This part joins the first two joints of a humanoid robot's left shoulder. It turns with the pitch drive and carries the roll drive.

Datum: the centre of the pitch drive's output face; x forward, y outboard along the pitch axis, z up.

- Pitch output: pilot 20 mm, 2 mm high; six M4 threads evenly on 32 mm, the first 30 degrees from straight up; three 4 mm pins on 36 mm, standing out 3 mm, the first straight up.
- Roll drive: a drum of 81 mm with its axis along x, at y = 108.5, z = -16.5. Its output looks forward at x = 26. It is held at its rear flange, which faces back at x = -20: pilot 69 mm, four M3 clearance holes and two 3 mm dowels, standing out 4 mm, all on 75 mm. The dowels lie level with the axis, and the M3 holes 45 degrees from them.

Either drive can give 75 N m at peak. The screws must be reachable before the roll drive goes in. Indoor use, 150 a year.

The two axes stand at right angles and 108.5 mm separates the output from the roll axis, so I need a stem, a saddle and a ring in one piece. At 150 a year I mill it from 7075.

The stem is 44 mm across. Its weakest section, through the six screw-head bores, sees about 11 MPa at 75 N m, so strength is ample. So is stiffness: over the stem's 58 mm the same torque twists it by only about 0.03 degrees. Six M4 x 55 screws go in from the roll drive's side, with their heads sunk in 7.5 mm bores. That leaves 48 mm of grip and 7 mm of thread in the output.

The saddle wraps the inboard side of the drum in an 82 mm bore, 0.5 mm clear all round, and is 9.5 mm thick where the drum comes nearest the stem. Further out only a 7 mm ring remains, behind the drive's flange. It has the 69 mm pilot bore, the M3 threads and the dowel holes, so the torque goes through dowels and not through screw friction.

The part in FreeCAD (millimetres):

```python
"""Left shoulder bracket. The origin lies on the pitch axis, 52 mm outboard of the brief's datum; the axes point the same ways."""

import math
import FreeCAD as App
import Part
from FreeCAD import Vector

CHEST_X = 5.5
ROLL_OUT, ROLL_DOWN = 56.5, 16.5
LEAD, EDGE = 0.5, 0.3  # lead-in chamfers, large and small
CLEAR = {2: 2.4, 2.5: 2.9, 3: 3.4, 4: 4.5, 5: 5.5, 6: 6.6}


class SMALL:
    d, pilot, rim, ring = 81, 69, 46, 7
    tie, ties, tie_circle = 3, 4, 75
    dowel = (3, 16)
    spigot, bolt_circle, bolt_aside, planets = 20, 32, 30, 3
    module, pinion, annulus = 0.8, 15, 60
    pin_hole = 4  # in the link on the output, for the planet pins' ends


PIN_OUT = 4
DOWEL_PLAY = 0.04
SMALL.centres = SMALL.module * (SMALL.annulus - SMALL.pinion) / 2
SMALL.dowel_hole = round(SMALL.dowel[0] + DOWEL_PLAY, 2)
SHOULDER_FACE = -52
STEM_D, STEM_END, STEM_SEAT = 44, 6, -4
YOKE_FACE = 31.5
CUP_D = 86
X, Y, Z = Vector(1, 0, 0), Vector(0, 1, 0), Vector(0, 0, 1)


def polar(d, count, start=0.0):
    """Points spread evenly on a circle."""
    return [spoke(d / 2, start + 360 * k / count) for k in range(count)]


def spoke(r, angle, centre=(0, 0)):
    return centre[0] + r * math.cos(math.radians(angle)), centre[1] + r * math.sin(math.radians(angle))


def holes(plane, points, d, depth, mouth=0.0, point=False):
    """Cutters for holes that go in against the plane's normal; mouth is a 45 degree lead-in or countersink."""
    corners = [(0, 0), (d / 2 + mouth, 0), (d / 2, -mouth), (d / 2, -depth), (0, -depth - 0.18 * d * point)]
    profile = [Vector(r, 0, z) for r, z in dict.fromkeys(corners)]
    cutter = Part.Face(Part.makePolygon(profile + profile[:1])).revolve(Vector(0, 0, 0), Z, 360)
    return [cutter.transformed((plane * App.Placement(Vector(u, v, 0), App.Rotation())).toMatrix()) for u, v in points]


def top(z, at):
    """The plane at z that faces +z of a frame; under() faces -z."""
    return at * App.Placement(Vector(0, 0, z), App.Rotation())


def under(z, at):
    return at * App.Placement(Vector(0, 0, z), App.Rotation(X, 180))


def tie_points(s):
    return polar(s.tie_circle, s.ties, 180 / s.ties)


def bolt_points(s):
    return [p for aside in (s.bolt_aside, -s.bolt_aside) for p in polar(s.bolt_circle, s.planets, aside)]


def pin_points(s):
    return polar(2 * s.centres, s.planets)


def dowel_points(s):
    return polar(s.tie_circle, 2, 90)


def output_seat(s, at, depth):
    """Cutters for the face that lies on a drive's output: its pilot bore and its blind dowel holes."""
    return (holes(top(0, at), [(0, 0)], s.spigot, depth, LEAD)
            + holes(top(0, at), pin_points(s), s.pin_hole, PIN_OUT + 1, EDGE, point=True))


def belt(circles, x):
    """A face at x whose edge runs anticlockwise round circles (y, z, radius), tangent to each."""
    outs = []
    for (u0, v0, r0), (u1, v1, r1) in zip(circles, circles[1:] + circles[:1]):
        outs.append(math.degrees(math.atan2(v1 - v0, u1 - u0) - math.acos((r0 - r1) / math.hypot(u1 - u0, v1 - v0))))
    arcs = []
    for k, (u, v, r) in enumerate(circles):
        start = outs[k - 1]
        sweep = (outs[k] - start) % 360
        arcs.append([Vector(x, *spoke(r, start + sweep * part, (u, v))) for part in (0, 0.5, 1)])
    edges = []
    for arc, following in zip(arcs, arcs[1:] + arcs[:1]):
        edges += [Part.Arc(*arc).toShape(), Part.LineSegment(arc[2], following[0]).toShape()]
    return Part.Face(Part.Wire(edges))


def seat(origin, into, across):
    """A drive's frame in a link: the middle of its output face, the way to its motor, and its x."""
    return App.Placement(origin, App.Rotation(across, into.cross(across), into, "ZXY"))


def rear_mount(s, at):
    """Cutters for a ring round a drive's cover: pilot bore, threads for the tie screws, and holes for the dowels that take its torque."""
    face = under(s.rim, at)
    return (holes(face, [(0, 0)], s.pilot, s.ring, EDGE) + holes(face, tie_points(s), s.tie, s.ring)
            + holes(face, dowel_points(s), s.dowel_hole, s.ring))


def disc(d, z0, z1, at):
    return Part.makeCylinder(d / 2, z1 - z0).transformed(top(z0, at).toMatrix())


def make_left_shoulder_bracket():
    """A stem on the pitch output, ending in a saddle and a ring that holds the roll drive by its cover."""
    pitch = seat(Vector(0, SHOULDER_FACE, 0), -Y, Z)
    roll = seat(Vector(YOKE_FACE - CHEST_X, ROLL_OUT, -ROLL_DOWN), -X, Z)
    half = STEM_D / 2 + 0.5
    rim = YOKE_FACE - CHEST_X - SMALL.rim
    side = belt([(STEM_END + EDGE, half + 3, EDGE), (STEM_END + EDGE, -half - 7, EDGE), (ROLL_OUT, -ROLL_DOWN, CUP_D / 2)], half)
    part = side.extrude(Vector(-(half - rim + SMALL.ring), 0, 0))
    part = part.cut(Part.makeBox(CUP_D, CUP_D, 2 * CUP_D, Vector(rim, ROLL_OUT - 20, -CUP_D)))
    part = part.fuse(disc(STEM_D, SHOULDER_FACE - STEM_END, 0, pitch)).removeSplitter()
    cutters = [disc(SMALL.d + 1, -10, SMALL.rim, roll)]
    cutters += rear_mount(SMALL, roll) + output_seat(SMALL, pitch, 40)
    cutters += holes(top(0, pitch), bolt_points(SMALL), CLEAR[4], STEM_SEAT - SHOULDER_FACE)
    cutters += holes(top(SHOULDER_FACE - STEM_SEAT, pitch), bolt_points(SMALL), 7.5, ROLL_OUT + CUP_D / 2)
    for cutter in cutters:
        part = part.cut(cutter)
    return part.removeSplitter()


result = make_left_shoulder_bracket()
Part.show(result)
```
